Housing for a small flooded thruster; 300 a year, chlorinated water. Datum: the motor's mounting face and axis, z aft.

- Motor: base 21.5 mm across, four M2 screws from the front at 6 mm each side and 8 mm above and below the axis. Its bell, 23 mm across, spins up to z 19. A 3 mm lead leaves upward at z 1.7.
- Propeller: R 17.8, blades from z 10.5 to 18, fitted from behind; 5 N and 0.03 N m. Its hub, R 12.7, reaches forward over the bell to z 9.5.
- Nose cone: R 11.5, seated at z -6, two tapping screws on R 7.4. Cooling water for the motor enters by a 3 mm hole in its middle.
- Rear ring: has straight vanes of its own, behind the blades; joins at z 20.5 with a spigot of R 19.4, 1.5 long, and three 2.2 mm tapping screws on R 23, one on top and two 45° below level.
- Support: a flat floor 28 mm below the axis, with M3 screws from below at z 47 and 63.

The wash should leave without swirl, ahead and astern, so that most of the motor's reaction goes back into the housing instead of heeling the robot. A 10 mm rod must not reach the blades.

A ring with a pod and vanes inside would need a complicated mould, and 300 a year don't pay for one. Printed in nylon powder, it comes out whole.

The wall is 2 mm thick. Its bore of R 18.5 leaves 0.7 mm round the propeller. Ten straight vanes, 1.2 mm thick, do two jobs: they carry the pod with the motor, and take most of the swirl out of the wash when running astern. Ahead, the rear ring's vanes do that. Some swirl stays: in a turn, with one thruster ahead and one astern, an estimated 0.015 N m of the two motors' reaction is left, and heels the robot 4 to 6°. The duct's vanes end 2 mm ahead of the blades and 1 mm ahead of the hub, and stand 0.8 mm clear of the spinning bell. Between pod and bore the opening is 7 mm, too small for the rod.

The motor's screw heads sink into the pod and leave 3.5 mm under the motor. A 5 mm hole through the pod is there for the cooling water, but as drawn the motor's base covers it and leaves only 0.1 mm round the shaft. Two grooves must be added in the pod's rear face, 3 mm wide and 1.5 mm deep, from the hole out to 9 mm from the axis, on the diagonal without cone screws. They lead the water to the openings at the base's edge. The inlet's lip is rounded. A foot 9 mm wide runs aft below the wash to the floor, and holds two melted-in inserts. Three lugs take the rear ring's screws, and a recess with 0.15 mm of play centres its spigot.

The part in CadQuery (millimetres):

```python
"""Duct. Its y points down. The foot reaches aft under the wash, onto the support's floor.

PAD_Y, THRUSTER_Y, DECK_Z and THRUSTER_Z are places on the whole robot, where y points aft and z up.
"""

from math import cos, pi, sin
import cadquery as cq

DECK_T = 2.28
INSERT_D = 4
INSERT_HOLE_L = 5.5
SIDES = (1, -1)  # one way and the other
PAD_Y = 76
DECK_Z = -43.3
THRUSTER_Y = 21
THRUSTER_Z = -13
DUCT_R, DUCT_BORE_R, DUCT_ENDS, DUCT_SCREW_SPAN, DUCT_FOOT = 20.5, 18.5, (-8, 30), 16, (9, 6.5)
VANES = 10
VANE_T = 1.2
VANE_GAP = 0.8
FRONT_VANES = (-5.7, 8.5)
DUCT_JOINT, DUCT_SPIGOT_R, DUCT_SPIGOT_L, DUCT_PLAY = 20.5, 19.4, 1.5, 0.15
DUCT_LUG_D = 5.6
DUCT_LUG_R = 23
DUCT_LUG_ANGLES = (45, 135, 270)
DUCT_LUG_L = 8
POD_R = 11.5
POD_L = 6
POD_SEAT = 3.5
POD_SCREW_R = 7.4
MOTOR_D = 23
MOTOR_HOLES = [(6, 0), (-6, 0), (0, 8), (0, -8)]  # M2
CONE_SCREWS = [(a * POD_SCREW_R * cos(pi / 4), a * POD_SCREW_R * sin(pi / 4)) for a in SIDES]
MOTOR_LEAD_D, MOTOR_LEAD_Z = 3, 1.7  # it leaves upward, between two vanes


def vane_row(ends, root_r):
    """From root_r into the duct's wall."""
    vane = (
        cq.Workplane("YZ", origin=(root_r, 0, sum(ends) / 2))
        .slot2D(ends[1] - ends[0], VANE_T, 90)
        .extrude(DUCT_BORE_R + 0.5 - root_r)
    )
    row = vane
    for k in range(1, VANES):
        row = row.union(vane.rotate((0, 0, 0), (0, 0, 1), 360 * k / VANES))
    return row


front, rear = DUCT_ENDS[0], DUCT_JOINT
lip = (DUCT_R - DUCT_BORE_R - 0.4) / 2
duct = (
    cq.Workplane("XZ")
    .moveTo(DUCT_BORE_R, front + 4)
    .lineTo(DUCT_BORE_R, rear)
    .lineTo(DUCT_R, rear)
    .lineTo(DUCT_R, front + lip)
    .threePointArc((DUCT_R - lip, front), (DUCT_R - 2 * lip, front + lip))
    .close()
    .revolve(360, (0, 0), (0, 1))
)

(width, height), sole, middle = DUCT_FOOT, THRUSTER_Z - DECK_Z - DECK_T, PAD_Y - THRUSTER_Y
toe, wall = middle + (DUCT_SCREW_SPAN + width) / 2, DUCT_BORE_R + 0.4
foot = (
    cq.Workplane("YZ")
    .polyline([(wall, front + 4), (wall, rear), (sole - height, rear), (sole - height, toe), (sole, toe), (sole, rear - 10)])
    .close()
    .extrude(width / 2, both=True)
)
inserts = (
    cq.Workplane("XZ", origin=(0, sole, middle))
    .pushPoints([(0, s * DUCT_SCREW_SPAN / 2) for s in SIDES])
    .circle(INSERT_D / 2)
    .extrude(INSERT_HOLE_L)
)
duct = duct.union(foot).cut(inserts)

joint = cq.Workplane("XY", origin=(0, 0, rear))
lug = (
    joint.center(DUCT_LUG_R, 0)
    .circle(DUCT_LUG_D / 2)
    .extrude(-DUCT_LUG_L)
    .union(
        joint.center((DUCT_LUG_R + DUCT_SPIGOT_R) / 2, 0)
        .rect(DUCT_LUG_R - DUCT_SPIGOT_R, DUCT_LUG_D)
        .extrude(-DUCT_LUG_L)
    )
    .cut(joint.center(DUCT_LUG_R, 0).circle(0.85).extrude(-DUCT_LUG_L))
)
for angle in DUCT_LUG_ANGLES:
    duct = duct.union(lug.rotate((0, 0, 0), (0, 0, 1), angle))

# the rear ring's seat
duct = duct.cut(joint.circle(DUCT_SPIGOT_R + DUCT_PLAY).extrude(-(DUCT_SPIGOT_L + DUCT_PLAY)))

duct = duct.union(vane_row(FRONT_VANES, POD_R - 1))  # they carry the pod
duct = duct.cut(cq.Workplane("XY").circle(MOTOR_D / 2 + VANE_GAP).extrude(rear))

pod = (
    cq.Workplane("XY")
    .circle(POD_R)
    .circle(2.5)
    .pushPoints(CONE_SCREWS)
    .circle(0.85)
    .extrude(-POD_L)
    .faces("<Z")
    .workplane(origin=(0, 0, -POD_L))
    .pushPoints(MOTOR_HOLES)
    .cboreHole(2.4, 4.4, POD_L - POD_SEAT)
)
motor_lead = (
    cq.Workplane("XZ", origin=(0, -DUCT_R, MOTOR_LEAD_Z))
    .circle(MOTOR_LEAD_D / 2 + 0.3)
    .extrude(-2.5)
)
duct = duct.union(pod).cut(motor_lead)

result = duct
```
